This is the upper half of an air-powered sheet clamp: a level beam on a pivot, pushed up at its tail so that its nose bites down.

Datum is the pivot, a 10 mm pin between two cheeks 70 mm apart. It runs in two bushes, 12 mm outside and 11 long, with flanges 18 across and 1 thick. The cylinder stands on top, 225 mm behind the pivot. It is 65.5 mm square, with through holes for M6 screws on a 46.5 mm square, and a 22 mm rod end passes down through the lever. The jaw hangs under the nose, 100.5 mm ahead: 50 wide, 25 long, with two M6 threads 28 apart.

The cylinder lifts with 1178 N, which makes 2.6 kN at the jaw. The lever swings 5 degrees. Keep it flat, as the nose works near a press tool. 480 a year.

The lever bends most at the pivot, with 2.6 kN × 100.5 mm = 261 N m, and there the bush bore takes out the middle of its thickness. In 20 mm plate a 12 mm bore leaves 4 mm above and below. Over the 67 mm width that section still has 3500 mm³, so the stress is 75 MPa. S355 has ample margin, and the outline is cut by laser.

The width follows from the cheeks: 67 plus two flanges leaves 0.5 mm a side. It also carries the whole 65.5 mm cylinder. Ahead of the pivot the plate tapers to the jaw's 50 mm.

A 26 mm hole lets the rod end through with 2 mm all round. The cylinder's screws go into four M6 threads in the plate. The jaw's two screws are sunk into the top, so nothing stands proud at the nose. The bush bore is reamed right through, so both bushes line up.

CAD program (FreeCAD, mm):

```python
"""Jaw lever. The origin is on the underside, 10 mm straight below the pivot's axis; the nose points along +Y."""

import FreeCAD as App
import Part
from FreeCAD import Vector

UP = Vector(0, 0, 1)
DOWN = Vector(0, 0, -1)
LEFT = Vector(-1, 0, 0)
RIGHT = Vector(1, 0, 0)
BOTH = (-1, 1)
CLEAR = {6: 6.6}  # ISO 273
HEAD = {6: 10}  # ISO 4762
GRIPPER_HOLES = 46.5  # ISO 21287
ARM_LONG, ARM_Y = 123, 560
JAW_W, JAW_LONG, JAW_SCREWS = 25, 50, 14
TIP_Y = ARM_Y + ARM_LONG
PIVOT_Y, GRIPPER_Y = 570, 345
LEVER_T, LEVER_W, LEVER_TAIL, LEVER_NOSE, LEVER_BLEND = 20, 67, 35, 45, 25
BUSH_D, BUSH_T = 12, 1  # ISO 3547
EYE_D = 22
JAW_Y = TIP_Y - JAW_W / 2


def symmetric(*half):
    corners = list(half) + [(-x, y) for x, y in reversed(half)]
    points = [Vector(x, y, 0) for x, y in corners]
    return Part.Face(Part.makePolygon(points + points[:1]))


def make_jaw_lever():
    tail, tip = GRIPPER_Y - PIVOT_Y, TIP_Y - PIVOT_Y
    plan = symmetric(
        (LEVER_W / 2, tail - LEVER_TAIL),
        (LEVER_W / 2, tip - LEVER_NOSE - LEVER_BLEND),
        (JAW_LONG / 2, tip - LEVER_NOSE),
        (JAW_LONG / 2, tip),
    )
    piece = plan.extrude(UP * LEVER_T)
    upright = [e for e in piece.Edges if e.BoundBox.ZLength > LEVER_T / 2]
    piece = piece.makeFillet(4, upright)

    holes = [Part.makeCylinder(EYE_D / 2 + 2, LEVER_T + 2, Vector(0, tail, -1))]

    # M6 threads for the gripper
    for a in BOTH:
        for b in BOTH:
            at = Vector(a * GRIPPER_HOLES / 2, tail + b * GRIPPER_HOLES / 2, -1)
            holes.append(Part.makeCylinder(6 / 2, LEVER_T + 2, at))

    # Counterbored M6 screws for the jaw
    for s in BOTH:
        at = Vector(s * JAW_SCREWS, JAW_Y - PIVOT_Y, LEVER_T)
        holes.append(Part.makeCylinder(CLEAR[6] / 2, LEVER_T + 1, at, DOWN))
        holes.append(Part.makeCylinder((HEAD[6] + 2) / 2, 6 + 1, at, DOWN))

    # Reamed pivot bore, countersunk at both ends
    holes.append(Part.makeCylinder(BUSH_D / 2, LEVER_W + 2, Vector(-LEVER_W / 2 - 1, 0, LEVER_T / 2), RIGHT))
    sink = BUSH_D / 2 + BUSH_T
    for s, along in ((-1, RIGHT), (1, LEFT)):
        holes.append(Part.makeCone(sink, 0, sink, Vector(s * LEVER_W / 2, 0, LEVER_T / 2), along))

    for hole in holes:
        piece = piece.cut(hole)
    return piece


result = make_jaw_lever()
Part.show(result)
```
